Where a bright steel post slides out of a robot's column, the opening needs a cap. It closes the column against dirt and cleaning water, and keeps a wiper in place.

Heights are along the post's axis.
- The post is 28 mm across and moves 150 mm through the cap.
- The column's covers end at 477.2 mm, which leaves a 0.8 mm joint under the cap's rim at 478. The outline there is 94 mm wide, reaching 53 mm in front of the axis and 58 behind; the cap must continue it.
- Inside stands a 50.8 mm square tube that ends at 476 mm, with an M3 thread in each side at 462.
- Screw heads 8.5 mm across stand on the tube's rear face, at ±16 mm, at heights 460.5 and 470.5.
- The wiper, 28 × 36 × 4 mm, lies flush in a housing that ends at 486 mm. It must not ride up with the post.
- The console above comes down to 533 mm.
- 150 are needed a year.

The outside is a shallow dome and the inside a square socket, with screw pads at right angles to the post. A mould for that would need slides, which 150 a year don't repay, so I print it in PA12 and paint it.

The skin is 2.5 mm thick and rises from the covers' outline to 500 mm, well below the console. The bore is 29 mm, 0.5 clear of the post all round, because the bushes guide the post and the cap must not touch it.

A socket reaches down over the tube to 454 mm with 0.3 mm of play a side. Small pads at the two M3 holes take up most of that play, so the screws don't pull the walls in. The socket is open for 43 mm at the rear, which passes the screw heads with 1.2 mm to spare.

Under the dome, a solid ring 34 mm across ends 0.3 mm above the housing. It overlaps the wiper and holds it down when the post rises.

The cap's shape alone doesn't keep cleaning water out. Water can run in through the 0.8 mm joint above the covers, and down the post through the 0.5 mm gap in the bore and the 0.3 mm under the ring. I close both ways with neutral silicone at assembly.

The first bead, 1 mm thick, is laid on the wiper in a circle 34 mm across, under the ring's outer edge. It goes there because the ring's own end lies 32 mm up inside the socket, where a nozzle hardly reaches. The cap is lowered and screwed on while the bead is wet. Pressed to 0.3 mm, the bead spreads about 1.3 mm to each side, which leaves it 1.7 mm clear of the post.

The joint is filled once the covers are on. It is cut open before they come off, and filled again when they are back.

The part in FreeCAD (millimetres):

```python
"""Collar."""

import math
import FreeCAD as App
import Part
from FreeCAD import Vector

RAISE = 105
SIDES = (1, -1)


def sin(degrees):
    return math.sin(math.radians(degrees))


def cos(degrees):
    return math.cos(math.radians(degrees))


COLLAR_ROWS = [(478, 47, -53, 58), (486, 44, -50, 53), (493, 38, -43, 45), (498, 29, -33, 34), (500, 20, -22, 22)]
COLUMN_FOOT, COLUMN_TOP, COLUMN_FULL = 90, 478, 2.5
PARTING_FOOT, PARTING_TOP = -11, -2  # the column's widest line, where its shells meet
SPINE_W = 50.8
SPINE_R = 5
SPINE_TOP = 476
POST_D = 28
HOUSING_L = 30
SLIDER_TOP = 351
UPPER_BUSH_AT = SLIDER_TOP + RAISE
HOUSING_TOP = UPPER_BUSH_AT + HOUSING_L
COLLAR_SCREW_AT, SOCKET_PLAY, SOCKET_PAD, SOCKET_GAP, WIPER_RING_D = 462, 0.3, (12, 0.25), 43, 34
SKIN = 2.5
CLEAR = {3: 3.4, 4: 4.5, 5: 5.5, 6: 6.6}  # ISO 273, medium
X = Vector(1, 0, 0)
Z = Vector(0, 0, 1)


def pin(at, way, d, length):
    """A round pin from a point."""
    return Part.makeCylinder(d / 2, length, at, way)


def block(x0, x1, y0, y1, z0, z1):
    return Part.makeBox(x1 - x0, y1 - y0, z1 - z0, Vector(x0, y0, z0))


def rounded_block(width, radius, z0, z1):
    """A square block around the z axis with round upright edges."""
    body = block(-width / 2, width / 2, -width / 2, width / 2, z0, z1)
    return body.makeFillet(radius, [e for e in body.Edges if e.BoundBox.ZLength > (z1 - z0) / 2])


def even(rows, count):
    """Rows at even steps, on curves that pass through the given ones and never overshoot them."""
    steps = [math.hypot(b[0] - a[0], max(abs(v - u) for u, v in zip(a[1:], b[1:]))) for a, b in zip(rows, rows[1:])]
    rates = [[(v - u) / h for u, v in zip(a, b)] for a, b, h in zip(rows, rows[1:], steps)]
    middle = [[2 * p * q / (p + q) if p * q > 0 else 0 for p, q in zip(a, b)] for a, b in zip(rates, rates[1:])]
    slopes, out = [rates[0], *middle, rates[-1]], []
    for i in range(count):
        s, k = i * sum(steps) / (count - 1), 0
        while k < len(steps) - 1 and s > steps[k]:
            s, k = s - steps[k], k + 1
        t, h = s / steps[k], steps[k]
        out.append([(1 + 2 * t) * (1 - t) ** 2 * a + t * (1 - t) ** 2 * h * p + t * t * (3 - 2 * t) * b + t * t * (t - 1) * h * q
                    for a, b, p, q in zip(rows[k], rows[k + 1], slopes[k], slopes[k + 1])])
    return out


def sunk(rows, wall):
    """The rows (along, half width, front, back) of the room inside a wall."""
    out = []
    for k, row in enumerate(rows):
        a, b = rows[max(k - 1, 0)], rows[min(k + 1, len(rows) - 1)]
        run, rise = b[0] - a[0], (b[1] - a[1] - b[2] + a[2] + b[3] - a[3]) / 3
        forward, inward = (wall * v / math.hypot(run, rise) for v in (rise, run))
        out.append([row[0] + forward, row[1] - inward, row[2] + inward, row[3] - inward])
    return out


def oval(height, half, front, back, widest, full):
    """A closed section, widest at y = widest. full: 2 is an ellipse, more flattens its front and back."""
    edges = []
    for way, depth in ((1, back - widest), (-1, front - widest)):
        points = []
        for k in range(13):
            c, s, low, high = way * cos(15 * k), sin(15 * k), 0.9, 1.5
            for _ in range(40):
                r = (low + high) / 2
                low, high = (r, high) if abs(r * c) ** full + (r * s) ** 2 < 1 else (low, r)
            points.append(Vector(half * r * c, widest + depth * r * s, height))
        rate = depth * math.radians(15)
        curve = Part.BSplineCurve()
        curve.interpolate(Points=points, InitialTangent=Vector(0, rate, 0), FinalTangent=Vector(0, -rate, 0),
                          Parameters=[float(k) for k in range(13)], Scale=False)
        edges.append(curve.toShape())
    return Part.Wire(edges)


def parting(height):
    return PARTING_FOOT + (PARTING_TOP - PARTING_FOOT) * (height - COLUMN_FOOT) / (COLUMN_TOP - COLUMN_FOOT)


def cap_body(rows, wall, rim, tip):
    """The cap, or the room inside its wall: the column's section at the rim, closing to a round tip."""
    sections = []
    for s, w, f, b in sunk(even(rows, 14), wall):
        share = (s - tip) / (rim - tip)
        sections.append(oval(s, w, f, b, (f + b) / 2 * (1 - share) + parting(rim) * share, 2 + (COLUMN_FULL - 2) * share))
    return Part.makeLoft(sections, True, False, False, 8)


tip, sleeve = COLLAR_ROWS[-1][0], SPINE_W + 2 * SOCKET_PLAY
room = cap_body([(470, 48, -54, 60), *COLLAR_ROWS], SKIN, COLUMN_TOP, tip)

# fits over the spine
foot = COLLAR_SCREW_AT - 8
socket = rounded_block(sleeve + 2 * SKIN, SPINE_R + SKIN, foot, foot + 50)
socket = socket.cut(rounded_block(sleeve, SPINE_R - 1, foot, foot + 50))
for side in SIDES:  # pads under the screws
    socket = socket.fuse(pin(Vector(side * (sleeve / 2 - SOCKET_PAD[1]), 0, COLLAR_SCREW_AT), X * side, SOCKET_PAD[0], 1))
socket = socket.cut(block(-SOCKET_GAP / 2, SOCKET_GAP / 2, 0, SPINE_W, 0, SPINE_TOP + 1))  # for the screws in the spine's rear wall
socket = socket.removeSplitter()

keeper = pin(Z * (HOUSING_TOP + SOCKET_PLAY), Z, WIPER_RING_D, 30)  # keeps the wiper in its seat; silicone closes the gap between them

part = cap_body(COLLAR_ROWS, 0, COLUMN_TOP, tip)
part = part.fuse(socket.common(block(-50, 50, -50, 50, 400, COLUMN_TOP + 2))).removeSplitter()
part = part.cut(room.cut(socket).cut(keeper))
part = part.cut(pin(Vector(0, 0, COLUMN_TOP), Z, POST_D + 1, 40))
part = part.cut(pin(Vector(-40, 0, COLLAR_SCREW_AT), X, CLEAR[3], 80))

result = part.removeSplitter()
Part.show(result)
```
